The sealed heart of a pool cleaning robot holds two motors and a battery, 2 m under water. Design its case. Datum: where the motors' common horizontal shaft line crosses the case's upright axis.

- Motors: 44.6 mm across, back to back. Each hangs on a cap with a sleeve 50.3 mm across and an O-ring, 46 × 2.5 mm, in a groove 46.8 across. The caps' flanges seat 80 mm either side of the datum; their 3.9 mm screws are 42.5 mm above and below the shaft line.
- Lid: seats 101 mm up. Its spigot, 100.4 mm across, carries an O-ring, 99.5 × 3 mm. Its four 2.9 mm screws are on a 61 mm radius, 30° either side of the cross axis.
- Battery: 68 × 58 × 57 mm, up to 1 mm over or under size. Pads on the lid press its top, 80.5 mm up. Soft foam tape, 10 mm wide and 2 mm thick, runs round its sides near the foot, and its protection board stands 3 mm out of one 68 mm side.
- Pressure: 0.02 MPa from outside. Inside, a valve opens at 0.03 MPa.
- The moulder's tools take four side slides.

Pressure and O-rings both favour round shapes, so the case is an upright round tub crossed by two barrels. PC-ABS is tough and moulds accurately.

The barrels are bored to a radius of 25.4 mm, which squeezes the caps' O-rings by about 21%. The tub's bore is 105.2 mm across at the lid and squeezes that ring by 20%. Each bore opens with a 20° lead-in, so the rings aren't cut on entry. Four slides form the tub, the floor's underside and both barrels, and so no parting line crosses a seal.

Inner pressure is the harder case for the lid: 0.03 × π × 52.6² = 261 N, or 65 N on each screw lug. At 5.2 mm from the wall, a lug 3 mm thick and 13 mm wide sees 17 MPa.

Ribs carry the battery 23.5 mm up, just over the motors. Others hem it in with 1.4 mm of room a side, where the 2 mm foam tape is squeezed and takes up the battery's tolerance of 0.5 mm a side, and lean back at the top to guide it in.

The model, in CadQuery:

```python
"""Pump case. Z is up and Y runs along the motors' shaft line; the brief's datum lies at (0, 0, 135.5)."""

from math import cos, hypot, radians, sin
import cadquery as cq

big_pilot = 3.1
small_clear = 3.2
corner_r, root_r = 1.4, 0.7
jet_z = 135.5
case_r, case_floor, case_top, case_wall = 50.5, 101, 236.5, 3
motor_y = 80
barrel_r = 25.4
cap_screw_r = 42.5
lead_in = (1, 2.7)  # 20 degrees at the mouth of each sealing bore: wider by, deep
lid_gland = (2.6, 6.4)
pack_size = (68, 58, 57)
pack_z = 159
pack_play = 1.4
lid_angles = (30, 150, 210, 330)
lid_screws = [(61 * cos(radians(a)), 61 * sin(radians(a))) for a in lid_angles]
SIDES = (-1, 1)


def turned(z, *corners):
    """A section of (radius, y) corners, revolved about the line along Y at height z."""
    return cq.Workplane("XY", origin=(0, 0, z)).polyline(list(corners)).close().revolve(360, (0, 0, 0), (0, 1, 0))


def rib(x0, x1, y0, y1, start, end, lean):
    """An upright block that is smaller by lean on each side at its end."""
    return (
        cq.Workplane("XY", origin=((x0 + x1) / 2, (y0 + y1) / 2, start))
        .rect(x1 - x0, y1 - y0)
        .workplane(offset=end - start)
        .rect(x1 - x0 - 2 * lean, y1 - y0 - 2 * lean)
        .loft(ruled=True)
    )


def inside_corners(body, where, least=40):
    """The edges at which the surface turns inward by more than the least angle; where picks among them, by their middles."""
    part, found = body.solids().val(), []
    for edge in part.Edges():
        middle = edge.positionAt(0.5)
        if not where(middle):
            continue
        faces = edge.ancestors(part, "Face").Faces()
        if len(faces) == 2:
            first, second = (face.normalAt(middle) for face in faces)
            # a step across the corner ends in material only if the corner is an inside one
            if first.getAngle(second) > radians(least) and part.isInside(middle + (first - second) * 0.05):
                found.append(edge)
    return body.newObject(found)


def about_z(body):
    """The body together with its copy half a turn about Z."""
    return body.union(body.rotate((0, 0, 0), (0, 0, 1), 180))


def case_room(t):
    bore, floor = case_r + 2.1 + t / 2, case_top - lid_gland[1]
    return (
        cq.Workplane("XZ")
        .polyline([
            (0, case_floor + case_wall - t),
            (case_r - 1.3 + t, case_floor + case_wall - t),
            (case_r + t, floor),
            (bore, floor),
            (bore, case_top - lead_in[1]),
            (bore + lead_in[0], case_top),
            (bore + lead_in[0], case_top + 1),
            (0, case_top + 1),
        ])
        .close()
        .revolve(360, (0, 0, 0), (0, 1, 0))
        .faces("<Z").edges().fillet(2 + t)
    )


outer = case_r + case_wall
case = (
    cq.Workplane("XZ")
    .polyline([
        (0, case_floor),
        (outer - 1.3, case_floor),
        (outer, case_top - 11),
        (outer + 2.3, case_top - 6),
        (outer + 2.3, case_top),
        (0, case_top),
    ])
    .close()
    .revolve(360, (0, 0, 0), (0, 1, 0))
    .faces("<Z").edges().fillet(5)
)

lid_lug = (
    cq.Workplane("XY", origin=(0, 0, case_top - case_wall))
    .polyline([(45, -9), (66, -4.4), (66, 4.4), (45, 9)])
    .close()
    .extrude(case_wall)
    .edges("|Z and >X").fillet(4)
)
for a in lid_angles:
    case = case.union(lid_lug.rotate((0, 0, 0), (0, 0, 1), a))

barrel = turned(jet_z, (0, 35), (barrel_r + 2.6, 35), (barrel_r + 3, motor_y - 9), (barrel_r + 3.8, motor_y), (0, motor_y))
for s in SIDES:  # bosses for the motor caps, each on a web
    boss = turned(jet_z + s * cap_screw_r, (0, motor_y - 16), (4.3, motor_y - 14), (4.3, motor_y), (0, motor_y))
    web = (
        cq.Workplane("YZ", origin=(-1.4, 0, 0))
        .polyline([
            (motor_y, jet_z + s * 28),
            (motor_y, jet_z + s * cap_screw_r),
            (motor_y - 14, jet_z + s * cap_screw_r),
            (motor_y - 25, jet_z + s * 27),
        ])
        .close()
        .extrude(2.8)
    )
    barrel = barrel.union(boss).union(web)
case = case.union(about_z(barrel))
case = inside_corners(case, lambda p: hypot(p.x, p.y) < outer and p.z < case_top - 11).fillet(corner_r)  # where the barrels leave the tub

barrel_room = turned(
    jet_z,
    (0, 40),
    (barrel_r - 0.35, 40),
    (barrel_r, motor_y - lead_in[1]),
    (barrel_r + lead_in[0], motor_y),
    (barrel_r + lead_in[0], motor_y + 1),
    (0, motor_y + 1),
)
case = case.cut(case_room(0)).cut(about_z(barrel_room))

# ribs that carry the battery and hem it in, with a lead-in at their tops
x, y = (size / 2 + pack_play for size in pack_size[:2])
top = pack_z + 20
ends = (
    cq.Workplane("XZ")
    .polyline([(x - 0.1, pack_z), (x + 0.05, top - 6), (x + 2.5, top), (55, top), (55, pack_z)])
    .close()
    .extrude(-20)
)
flanks = (
    cq.Workplane("YZ", origin=(20, 0, 0))
    .polyline([(y - 0.8, case_floor), (y + 0.05, top - 6), (y + 2.5, top), (55, top), (55, case_floor)])
    .close()
    .extrude(15)
)
ribs = [
    rib(25.5, 55, 14.8, 17.6, case_floor, pack_z, 0.55),
    ends.intersect(rib(30, 60, 15.35, 17.05, pack_z, top, 0.18)),
    flanks.intersect(rib(25.9, 28.9, 25, 60, case_floor, top, 0.85)),
]
for r in ribs:
    case = case.union(about_z(r.intersect(case_room(1.2)).mirror("YZ", union=True)))
case = inside_corners(
    case, lambda p: hypot(p.x, p.y) < outer and p.z < case_top - 4 and abs(p.z - top) > 1
).fillet(root_r)

# pilot holes with half a degree of draft, big_pilot across half way down
mouth, floor = motor_y + 1, motor_y - 12.5
draft = (mouth - floor) / 100
for s in SIDES:
    pilot = turned(
        jet_z + s * cap_screw_r,
        (0, floor),
        ((big_pilot - draft) / 2, floor),
        ((big_pilot + draft) / 2, mouth),
        (0, mouth),
    )
    case = case.cut(about_z(pilot))

case = case.cut(
    cq.Workplane("XY", origin=(0, 0, case_top - 4)).pushPoints(lid_screws).circle(small_clear / 2).extrude(5)
)

result = case
```
